Six low-voltage cables enter a kiosk through one opening in its floor. The opening has to be closed round them, against damp and vermin from the pit below.

x is from the kiosk's middle, along the row:
- Floor: 3 mm steel. Opening 874 x 80 mm, centred at x = 133.
- Four-core cables, each in a screwed gland with 1.5 mm pitch and a 10 mm neck: M32 at x = -264, M50 at 90 and 200, M63 at 310, 420 and 530.
- The largest gland is 75 mm across its flats.
- Glands are tightened from above by one person; nobody can hold a nut underneath.
- The plate carries the glands and steadies the cables.
- 120 a year.

Since no one can reach below, the plate itself must be the nut. I make it 6 mm thick, twice the floor, so that each gland finds four turns of its 1.5 mm thread. The neck's last 4 mm hang free in the opening.

The plate measures 904 x 110 mm with 10 mm corners, and laps the floor by 15 mm all round. That is room for a continuous fillet weld, which seals the joint without a gasket. The width also gives the largest gland, about 87 mm over its corners, a full seat.

Mild steel is safe here although heavy currents pass through it. All four cores of a circuit share one hole, so their fields nearly cancel and the plate does not heat. It also welds directly to the floor and is earthed by it. The outline is laser-cut, then the six holes are drilled and tapped.

CAD program (build123d, mm):

```python
"""LV gland plate."""

from build123d import *

GLAND_PLATE_W = 110
GLAND_PLATE_T = 6
GLANDS = {18: (32, 36, 30), 26: (40, 45, 36), 31: (50, 55, 42), 40: (63, 68, 46), 53: (63, 75, 48)}  # cable: thread x 1.5 (EN 62444), flats, height
FEEDER_X = (90, 200, 310, 420, 530)
FEEDER_AMPS = (100, 100, 160, 160, 250)
FEEDER_CABLES = {100: (50, 31), 160: (95, 40), 250: (185, 53)}
LIGHTING_CABLE = (10, 18)
CONTACTOR_X = -264
Z = Vector(0, 0, 1)
LV_CABLES = [*[(x, FEEDER_CABLES[amps][1]) for x, amps in zip(FEEDER_X, FEEDER_AMPS)], (CONTACTOR_X, LIGHTING_CABLE[1])]


def drill(diameter, spots, axis=Z, depth=None):
    with Locations(*[Plane(Vector(spot), z_dir=axis) for spot in spots]):
        Hole(diameter / 2, depth)


def gland_row(cables):
    """Length and middle of the plate for cables that are given as (x, across)."""
    low, high = min(cables)[0], max(cables)[0]
    return high - low + GLAND_PLATE_W, (low + high) / 2


cables = LV_CABLES

length, middle = gland_row(cables)
with BuildPart() as part:
    with BuildSketch():
        with Locations((middle, 0)):
            RectangleRounded(length, GLAND_PLATE_W, 10)
    extrude(amount=GLAND_PLATE_T)
    for x, cable in cables:
        drill(GLANDS[cable][0], [(x, 0)])

result = part.part
```
